- Upright rod beside a column. It stops a height-adjustable head from swivelling while the head's clamp is slack, and shows the height set.
- Datum: top face of the eye it stands on, 9 mm thick with an 8 mm hole, open from below.
- A fixed block with a 12 mm bore guides it from 96 to 146 mm up.
- The head has a 12 mm bush, 16 mm long. Its lower end, level with the head's underside, travels from 208 to 358 mm up. The head's plate is 19 mm thick, and nothing should stand above it at the top setting.
- The height is read at the head's underside, from the front, to 2 mm.
- Side load 35 N at the bush.
- Dry, occasionally wiped. One per machine, 25 machines a year.

At the top setting the rod stands 212 mm free of its guide block. With 35 N at the bush, the free part of an 11.9 mm rod bends about 0.5 mm and sees 45 MPa. Play in the block and bending below its top edge add as much again, so the rod gives way by about 1 mm at the bush, which is acceptable while someone is turning the height wheel. The 0.1 mm of play lets it slide through both bores.

Bright C45 bar needs only facing, tapping, engraving and a light grind, and blackening gives the scale a dark ground. It is 377 mm long, so it ends flush with the head's plate at the highest setting. An M6 thread in the lower end takes a screw through the eye.

The scale is a row of V grooves, one every 2 mm from 208 to 358 mm. Every fifth is 0.5 mm deep instead of 0.25 mm. On a round bar the deeper cut also comes out longer, 4.8 against 3.4 mm, so the tens stand out. Blackening darkens the grooves as well as the ground, and black on black can't be read to 2 mm, so afterwards they are degreased and filled with white paint. The paint is wiped flush with the bar, so that the head's bush slides over it without scraping it out.

The model, in build123d:

```python
"""Stay rod."""

import math
from build123d import *

UP = (0, 0, 1)
DOWN = (0, 0, -1)
PITCH = {3: 0.5, 4: 0.7, 5: 0.8, 6: 1, 8: 1.25, 10: 1.5, 12: 1.75, 16: 2}
RUN = 0.05
RAISE = 150
STAY_D = 12
STAY_Z = 962
TICK, LONG_TICK, TICK_DEPTH, LONG_TICK_DEPTH = 2, 10, 0.25, 0.5
HOUSING_Z, DRIVE_T = 1170, 19  # 20 plate, ground on both faces
STAY_L, FIRST_TICK = HOUSING_Z + RAISE + DRIVE_T - STAY_Z, HOUSING_Z - STAY_Z
HOLES, OUTLINES = [], []
POINT = 0.3


def spots(points, way=DOWN):
    return [(Vector(p), Vector(way)) for p in points]


def sink(where, kind, outline, **sizes):
    """Cuts a hole of this outline (radius, depth) at each spot."""
    with BuildPart() as cutter:
        with BuildSketch(Plane.XZ):
            Polygon((0, 0), *outline, align=None)
        revolve(axis=Axis.Z)
    add([Plane(at, z_dir=way).location * cutter.part for at, way in where], mode=Mode.SUBTRACT)
    HOLES.extend({"kind": kind, "at": at, "way": way, **sizes} for at, way in where)


def tap(where, m, depth, blind=False, pitch=None):
    """Tapped holes; a blind one is drilled three pitches deeper."""
    pitch = pitch or PITCH[m]
    core = round((m - pitch) * 10 + 0.1) / 10
    drilled = depth + 3 * pitch
    end = [(core / 2, depth), (core / 2, drilled), (0, drilled + POINT * core)] if blind else [(0, depth)]
    sink(where, "tap", [(m / 2, 0), (m / 2, depth), *end], d=m, depth=depth, blind=blind, pitch=pitch, core=core, drilled=drilled)


def contour(start, steps, origin, inward, edge, rounds):
    """The points (radius, z, arc radius) of one side of a turned piece, with its corners broken or rounded."""
    points, z = [], start - origin
    for size, level in steps:
        first, last = size if isinstance(size, tuple) else (size, size)
        points += [p for p in ((first / 2, z), (last / 2, level - origin)) if p not in points[-1:]]
        z = level - origin
    beyond = 1000 * inward
    row = [Vector(*p) for p in ((beyond, points[0][1]), *points, (beyond, z))]
    sign = -1 if inward else 1
    grooves = [(b.Y, c.Y) for a, b, c, d in zip(row, row[1:], row[2:], row[3:])
               if b.X == c.X and c.Y - b.Y <= 4 and a.Y == b.Y and c.Y == d.Y and sign * (a.X - b.X) > 0 and sign * (d.X - c.X) > 0]
    out = []
    for a, b, c in zip(row, row[1:], row[2:]):
        come, go = (b - a).normalized(), (c - b).normalized()
        turn, angle = come.cross(go).Z, math.radians(come.get_angle(go))
        radius = rounds.get(b.Y + origin)
        cut = min(edge, 0.4 * (b - a).length, 0.4 * (c - b).length)
        if radius and sign * turn > 0:
            cut = radius * math.tan(angle / 2)
        elif sign * turn < 0.99 or cut < 0.2 or any(b.Y in g for g in grooves):
            out.append((b.X, b.Y, 0))
            continue
        else:
            radius = 0
        p, q = b - come * cut, b + go * cut
        out += [(p.X, p.Y, 0), (q.X, q.Y, math.copysign(radius, turn))]
    return out


def turned(start, outside, inside=(), origin=0, edge=0.5, rounds=None):
    """A body of revolution. Each step is (diameter, height it runs to); a pair of diameters is a cone.
    Outer corners get a lead-in chamfer of edge, or the radius that rounds gives for their height."""
    outer = contour(start, outside, origin, False, edge, rounds or {})
    inner = contour(start, inside, origin, True, edge, {}) if inside else [(0, outer[0][1], 0), (0, outer[-1][1], 0)]
    with BuildSketch(Plane.XZ) as half:
        with BuildLine():
            for a, b in zip(outer, outer[1:]):
                RadiusArc(a[:2], b[:2], -b[2]) if b[2] else Line(a[:2], b[:2])
            Polyline(outer[0][:2], *[p[:2] for p in inner], outer[-1][:2])
        make_face()
    revolve(half.sketch, Axis.Z)
    OUTLINES.append((outer, inner if inside else []))


with BuildPart() as rod:
    turned(0, [(STAY_D - 2 * RUN, STAY_L)], edge=1)
    with BuildSketch(Plane.YZ):  # a scale of V grooves, read against the housing's underside; filled with white paint after blackening
        for rise in range(0, RAISE + 1, TICK):
            with Locations((RUN - STAY_D / 2, FIRST_TICK + rise)):
                RegularPolygon(TICK_DEPTH if rise % LONG_TICK else LONG_TICK_DEPTH, 4)
    extrude(amount=STAY_D / 2, both=True, mode=Mode.SUBTRACT)
    tap(spots([(0, 0, 0)], UP), 6, 13, blind=True)

result = rod.part
```
